A screw jack raises and lowers a crane's boom by pulling and pushing on a pin under the boom's tube, with up to 2.8 kN. This part holds the pin, 8 mm across, whose grip between head and clip is 42.1 mm. From the pin's axis, the tube's flat underside is 14 mm up, with four M5 threads at 28 mm fore and aft and 14 mm to each side. The jack's rod is 16 mm thick and ends 10 mm past the pin. As the boom moves, the rod swings from 29° toward the nose to 66° toward the tail, measured from square to the tube. A cable support hooks under the rear edge and needs an M4 thread on the centre line, 28 mm behind the pin. Indoor use; twelve a year.

The rod's 66° swing shapes this piece. At that angle the rod lies close under the tube, so the foot is only 8 mm thick and ends 6 mm above the pin's axis. The rod then passes about 6 mm below the foot at the slot's end, and countersunk screws keep its path clear.

The body is 42 mm wide to match the pin. A slot 17 mm wide and 40 mm long leaves the rod 0.5 mm each side and runs right through to the tube, whose face the rod's end clears by about 2 mm. Two legs of 12.5 mm remain, rounded to 11 mm about the pin.

Pin pressure is 2800 / (8 × 25) = 14 MPa, easy for 6061. With the rod at 66°, the four screws share about 2.6 kN along the tube, 640 N each. The block is profiled from the side and reamed through in one set-up, so both legs' holes line up; slot and screw holes follow.

The model, in OpenSCAD:

```openscad
// Clevis. Round the jack's pin; its base lies on the tube's underside.

$fn = 96;
eps = 0.1;

JACK_PIN = [-72, -46];  // on the boom, from the pivot
PUSH_D = 16;
EYE_PIN = 8;
FORK_HALF = 21;
CLEVIS_HALF = 36;
TUBE_H = 100;
TUBE_RISE = 18;
TUBE_BOTTOM = TUBE_RISE - TUBE_H / 2;
PLATE_T = 8;
ROW_X = 14;
CLEVIS_ROWS = [JACK_PIN.x - 28, JACK_PIN.x + 28];
CLEARANCE = 5.5;  // M5
SUNK_HEAD = 2.24;  // ISO 10642 head, in diameters
LEAD_IN = 0.5;

base = TUBE_BOTTOM - JACK_PIN.y;

// Direction of the outward normal of the taut line from circle a to circle b.
function normal_angle(a, b) =
    atan2(b.y - a.y, b.x - a.x) - acos((a[2] - b[2]) / norm([b.x - a.x, b.y - a.y]));

// The outline of a taut line round circles [x, y, r], counter-clockwise; r = 0 is a corner, r < 0 a hollow.
function around(circles) = [
    for (i = [0 : len(circles) - 1])
        let (
            n = len(circles),
            c = circles[i],
            start = normal_angle(circles[(i + n - 1) % n], c),
            end = normal_angle(c, circles[(i + 1) % n]),
            turn = (end - start + 540) % 360 - 180,
            steps = c[2] == 0 ? 0 : ceil(abs(turn) / 360 * $fn)
        )
        for (k = [0 : steps])
            let (a = start + turn * k / max(steps, 1))
            [c.x + c[2] * cos(a), c.y + c[2] * sin(a)]
];

// A round cutter down from z = 0, through steps [diameter, depth].
module sink(steps) {
    last = steps[len(steps) - 1];
    rotate_extrude()
        polygon([
            [0, eps],
            [steps[0][0] / 2, eps],
            for (s = steps) [s[0] / 2, -s[1]],
            [0, -last[1]]
        ]);
}

// A bore that fits, with a lead-in.
module seat(d, depth) {
    sink([[d + 2 * LEAD_IN, 0], [d, LEAD_IN], [d, depth + eps]]);
}

module tapped_through(size, depth) {
    sink([[size, depth + eps]]);
}

module countersunk(size, hole, depth) {
    head = SUNK_HEAD * size;
    sink([[head, 0], [hole, (head - hole) / 2], [hole, depth + eps]]);
}

module profile() {
    polygon(around([
        [CLEVIS_HALF, base, 0],
        [-CLEVIS_HALF, base, 0],
        [-CLEVIS_HALF, base - PLATE_T, 0],
        [-19, base - PLATE_T - 6.5, -6.5],
        [0, 0, 11],
        [19, base - PLATE_T - 6.5, -6.5],
        [CLEVIS_HALF, base - PLATE_T, 0]
    ]));
}

module clevis() {
    difference() {
        rotate([90, 0, 90])
            linear_extrude(height = 2 * FORK_HALF, center = true)
                profile();

        linear_extrude(height = 2 * (base + eps), center = true)
            offset(r = 4.5)
                square([PUSH_D + 1 - 9, 40 - 9], center = true);

        translate([FORK_HALF, 0, 0])
            rotate([0, 90, 0])
                seat(EYE_PIN, 2 * FORK_HALF);

        for (y = CLEVIS_ROWS, s = [-1, 1])
            translate([s * ROW_X, y - JACK_PIN.x, base - PLATE_T])
                rotate([180, 0, 0])
                    countersunk(5, CLEARANCE, PLATE_T);

        // for the cable saddle
        translate([0, CLEVIS_ROWS[1] - JACK_PIN.x, base - PLATE_T])
            rotate([180, 0, 0])
                tapped_through(4, PLATE_T);
    }
}

clevis();
```
